When a lever tightens the M16 screw that locks a milling quill, this part is the nut at the screw's far end, and it pushes one arm of a clamp collar with 14 kN. Taking the plane through the quill's axis, square to the screw, as datum, the arm's shoulder is at 27 mm and the blind 36 mm bore that guides the part ends at 72 mm; the screw's axis is 108 mm from the quill's, and the shoulder lies in a 38.6 mm round recess with a 2.3 mm root radius. Before the 198 mm collar can go in from below, the part has to draw back out of its way; afterwards it may slide a little but not turn, held by an M6 set screw at 46 mm, in a bore that coolant can reach, and 60 are made a year.

Length is the tight dimension. The collar's side reaches 41.2 mm from the datum where it passes the sleeve, so the sleeve must retreat from 27 to about 42 mm. With the bore's floor at 72 mm, that leaves 30 mm, and all of it is threaded M16.

It is turned from C45 and blackened. Only the edge nearest the quill meets the shoulder, on about 64 mm², so the pressure is 14,000 / 64 = 220 N/mm². Because that push is off centre, the outside is a close sliding fit, 35.96 mm in the 36 mm bore.

The inner end has a 1 mm chamfer, which clears the recess's root radius so that the flat face seats. A milled groove, 12 mm long and 6.5 mm wide, takes the set screw's tip: it stops the sleeve turning with the screw and leaves it about 3 mm of slide each way.

CAD program (CadQuery, mm):

```python
"""Threaded clamp sleeve."""

import cadquery as cq

PLAY = 0.04  # running and sliding fits, off the shaft; ground guides and pilots have half of it
CLAMP_BORE = 36
SLEEVE_GAP = 27
NUT_SLEEVE_L = 30
SLEEVE_SCREW_X = 46
CLAMP_THREAD = 16
SLEEVE_GROOVE = (12, 6.5, 3)


def guide_groove(d, z, length):
    """The groove, on the +y side of a round, in which a set screw's tip runs."""
    _, width, depth = SLEEVE_GROOVE
    return (
        cq.Workplane("ZX", origin=(0, d / 2 - depth, z))
        .slot2D(length, width)
        .extrude(depth)
    )


def sleeve_groove():
    """A set screw keeps the sleeve from turning."""
    return guide_groove(CLAMP_BORE, SLEEVE_SCREW_X, SLEEVE_GROOVE[0])


length = NUT_SLEEVE_L
hole = CLAMP_THREAD

sleeve = (
    cq.Workplane("XY", origin=(0, 0, SLEEVE_GAP))
    .circle((CLAMP_BORE - PLAY) / 2)
    .extrude(length)
    .faces("<Z").chamfer(1)
    .faces(">Z").chamfer(0.5)
    .faces(">Z").workplane().hole(hole)
    .cut(sleeve_groove())
)

result = sleeve
```
